- The bearing housing by which a coupler adapter carries a scrap grapple on a hinge pin.
- Origin: pin axis, middle of the housing. x points to the coupler; y points along the adapter.
- Pin: 79.75 mm. Two bronze bushes, 80 × 95 mm, go in 52.5 mm deep from the ends; their flanges are 7.5 mm thick.
- Straps stand outside, inner faces at ±168 mm, and bear on the flanges with 0.5 mm of play per side.
- Two ribs, from 107 to 132 mm either side of the middle, are welded round its +y half. A web is welded between them.
- Another pivot's boss, 60 mm in radius, swings past at 250 mm centre distance.
- Load: 113 kN with shock. Swing: 238°.
- Grease: one M6 nipple, reachable from −y, safe from blows.
- Outdoors; 150 a year.

Thick pipe gives this shape almost ready: S355, 150 mm outside with a 30 mm wall, sawn 4 mm over length. A saw cut is too rough and skew for the flanges, so the ends are faced along with the bush seats, after welding, to 320 mm. That length puts the flanges' faces at 167.5 mm and so leaves the 0.5 mm to each strap.

The pipe's 90 mm bore is 5 mm under the bush seats, so there is stock to bore them to 95 mm after the ribs are welded on, when the heat has done its work. The seats are 54.5 mm deep, 2 mm more than the bushes, so these seat on their flanges. Behind a seat 27.5 mm of wall remains, which keeps the bores round under the rib welds. On the bushes 113 kN makes only about 12 MPa.

Between the bushes the bore stays at 90 mm and holds grease round the pin. One nipple in the middle feeds both. It sits in a recess 12 mm deep on the free −y side. The nipple's head rises 10.5 mm from its seat, so it stays 1.5 mm inside the tube's outline. In a recess of 9 mm it would stand 1.5 mm out of the tube, open to blows.

The part in FreeCAD (millimetres):

```python
"""Adapter tube."""

import FreeCAD as App
import Part
from FreeCAD import Vector

LEAD_IN = 1
ADAPTER_BUSH = (80, 95, 52.5, 105, 7.5)  # ISO 4379
NIPPLE_RECESS = (18, 12)  # the nipple's head rises 10.5 from its floor
LINK_HALF = 160
ADAPTER_TUBE = (150, 30)


def grease_way(depth):
    """Steps of a recessed M6 nipple's hole."""
    return NIPPLE_RECESS, (6, NIPPLE_RECESS[1] + 7), (5, depth)


ADAPTER_R = ADAPTER_TUBE[0] / 2

base = Vector(0, 0, -LINK_HALF)
tube = Part.makeCylinder(ADAPTER_R, 2 * LINK_HALF, base)
tube = tube.cut(Part.makeCylinder(ADAPTER_R - ADAPTER_TUBE[1], 2 * LINK_HALF, base))

seat_r = ADAPTER_BUSH[1] / 2
for side in (1, -1):
    at = Vector(0, 0, side * LINK_HALF)
    along = Vector(0, 0, -side)
    tube = tube.cut(Part.makeCylinder(seat_r, ADAPTER_BUSH[2] + 2, at, along))
    tube = tube.cut(Part.makeCone(seat_r + LEAD_IN, seat_r, LEAD_IN, at, along))

for diameter, depth in grease_way(40):
    tube = tube.cut(Part.makeCylinder(diameter / 2, depth, Vector(0, -ADAPTER_R, 0), Vector(0, 1, 0)))

result = tube.removeSplitter()
Part.show(result)
```
